- Carries one of the four cabin bolts at a corner of a motion platform's welded deck.
- Datum: the outer face of the inner deck tube. The facing side of the edge tube is 128.3 mm away. Both tubes are 44.45 mm square and parallel, and the new piece bridges them flush, top and bottom.
- The vertical M16 bolt stands 37.8 mm from the datum, midway across the piece.
- The bolt runs in a steel sleeve, 23.8 mm outside and 44.45 mm long, that takes the clamping force and is welded in flush.
- Load: 1,500 N downward at the bolt, which is a quarter of twice the 300 kg payload.
- Painted after welding; indoor.
- 240 a year.

A short length of the deck's own section, 44.45 mm square with a 2 mm wall in S235, comes flush without packing. It is sawn to 128.3 mm and welded at both ends.

The sleeve needs a 24 mm hole through both walls, which gives it 0.2 mm to slide in. The hole is 26.4 mm off the middle of the piece, so the piece must be fitted with that end toward the inner tube.

The hole takes more than half of the upper and lower walls, so I check the section there. The moment is 1,500 × 37.8 × 90.5 / 128.3 = 40 N m, and the stress about 16 MPa. The thin wall is ample because the sleeve, not the tube, takes the bolt's clamping force.

The end edges, top and bottom, have a 0.5 mm chamfer.

Without a vent, welding the ends and the sleeve all round shuts the piece, and the hot air inside blows through the last seam. A 4 mm hole through the lower wall, at the middle of the piece, lets the air out; that leaves 12.4 mm of wall between it and the sleeve's hole. The piece must be fitted with the vent underneath.

CAD program (OpenSCAD, mm):

```openscad
// Corner insert. x runs along it from its middle, and z up; the inner tube's face, the brief's datum, is at x = -64.2.

$fn = 96;

CUT_EDGE = 0.5;  // chamfer on the frames' cut edges, for hands, cables and the powder coat
DECK_W = 1190;
TUBE = 44.45;
TUBE_WALL = 2;
TUBE_CORNER = 3;
RAIL_Y = 400;
PAYLOAD_Y = 460;
PAYLOAD_SLEEVE_HOLE = 24;
VENT = 4;  // under each tube, for the hot air while the last seam is welded
INSERT = DECK_W / 2 - RAIL_Y - 1.5 * TUBE;
INSERT_Y = RAIL_Y + TUBE / 2 + INSERT / 2;

length = INSERT;
hole_at = PAYLOAD_Y - INSERT_Y;
eps = 0.01;

module rounded_square(size, r) {
    offset(r = r) square(size - 2 * r, center = true);
}

// A round hole into the face at z = 0, going down.
module bore(d, depth) {
    translate([0, 0, -depth - eps]) cylinder(d = d, h = depth + 2 * eps);
}

module tube() {
    rotate([90, 0, 90])
        linear_extrude(length, center = true)
            difference() {
                rounded_square(TUBE, TUBE_CORNER);
                rounded_square(TUBE - 2 * TUBE_WALL, TUBE_CORNER - TUBE_WALL);
            }
}

difference() {
    tube();

    // the next tube leaves free a square end's upper and lower edge
    for (end = [-1, 1], side = [-1, 1])
        translate([end * length / 2, 0, side * TUBE / 2])
            rotate([0, 45, 0])
                cube([CUT_EDGE * sqrt(2), TUBE + 2 * eps, CUT_EDGE * sqrt(2)], center = true);

    translate([0, 0, -TUBE / 2]) rotate([180, 0, 0]) bore(VENT, TUBE_WALL);
    translate([hole_at, 0, TUBE / 2]) bore(PAYLOAD_SLEEVE_HOLE, TUBE);
}
```
